When a syringe pump withdraws, the barrel's finger flange must stay trapped against the front of the syringe block. We need the piece that traps it. Measure from the deck on the centre line. The block's face is 96 mm wide and 42 mm high, with a 120° V whose bottom is at 29.75 mm. Plungers pass over this V.

Two 5 mm rods pull the piece toward the block, at 37.5 mm either side and 29 mm up, each with an M3 thread in its end. The smallest flange is only 18 mm wide and lies in the middle, and a firm hand on the knobs pulls each rod with 400 N. A 6 mm lead screw runs at 13 mm height, and 8 mm guide rods at 19 mm, 29 mm to either side. Thickness is taken from the plunger's travel: 3 mm at most, screws included. 400 a year, wiped with ethanol.

The small flange is the hard case. The rods pull 28.5 mm outside its edges, so the piece bends with 400 × 28.5 = 11 400 N mm, and it is weakest under the V. A belly reaching down to 18 mm height, 2 mm above the lead screw, leaves about 11.6 mm of depth there. At 3 mm thick that gives some 650 MPa.

Soft 304 would stay bent, since it yields at little over 200 MPa. I use 420 stainless hardened to 50 HRC, which stands well over 1000 MPa.

To the sides the lower edge rises to 24 mm and clears the guide rods by 1 mm. The V's rounded bottom lies 0.2 mm below the block's. Countersunk M3 screws sink flush, so nothing stands out toward the pusher.

The outline is laser-cut from 3 mm sheet. Holes and countersinks are finished before hardening, because afterwards the plate is too hard to drill.

The part in build123d (millimetres):

```python
"""Flange plate, drawn lying flat: y is the height above the deck, and the face at z = 0 looks toward the pusher."""

from math import radians, tan
from build123d import *

Z = Vector(0, 0, 1)
CLEAR = {3: 3.4, 4: 4.5, 5: 5.5}
SINK_D = 6.8


def pattern(us, vs):
    return [(u, v) for u in us for v in vs]


EDGE_R = 3
BLOCK_W = 96
BLOCK_H = 42
PLATE_T = 3
VEE, VEE_Z = 120, 29.75
VEE_HALF = (BLOCK_H - VEE_Z) * tan(radians(VEE / 2))
TIES = pattern((-37.5, 37.5), (29,))
FLANGE_PLATE_BOTTOM, BELLY_W, BELLY_Z = 24, 42, 18  # the belly stiffens the plate under the V


def level(z, points):
    """Points (x, y) on the plane at z."""
    return [(x, y, z) for x, y in points]


def rounded(corners):
    """A sketch through corners (u, v, radius)."""
    with BuildSketch() as sketch:
        Polygon(*[c[:2] for c in corners], align=None)
        for u, v, r in corners:
            if r:
                fillet(sketch.vertices().sort_by_distance((u, v, 0))[0], r)
    return sketch.sketch


def flange_plate_corners():
    w, belly, low = BLOCK_W / 2, BELLY_W / 2, FLANGE_PLATE_BOTTOM
    right = [(belly - 4, BELLY_Z, 3), (belly + 2, low, 3), (w, low, 1), (w, BLOCK_H, EDGE_R), (VEE_HALF, BLOCK_H, 3)]
    return [*right, (0, VEE_Z - 0.5, 2), *[(-y, z, r) for y, z, r in reversed(right)]]


with BuildPart() as plate:
    with BuildSketch():
        add(rounded(flange_plate_corners()))
    extrude(amount=PLATE_T)
    with Locations(*[Plane(p, z_dir=-Z) for p in level(0, TIES)]):
        CounterSinkHole(CLEAR[3] / 2, SINK_D / 2, PLATE_T, 90)

result = plate.part
```
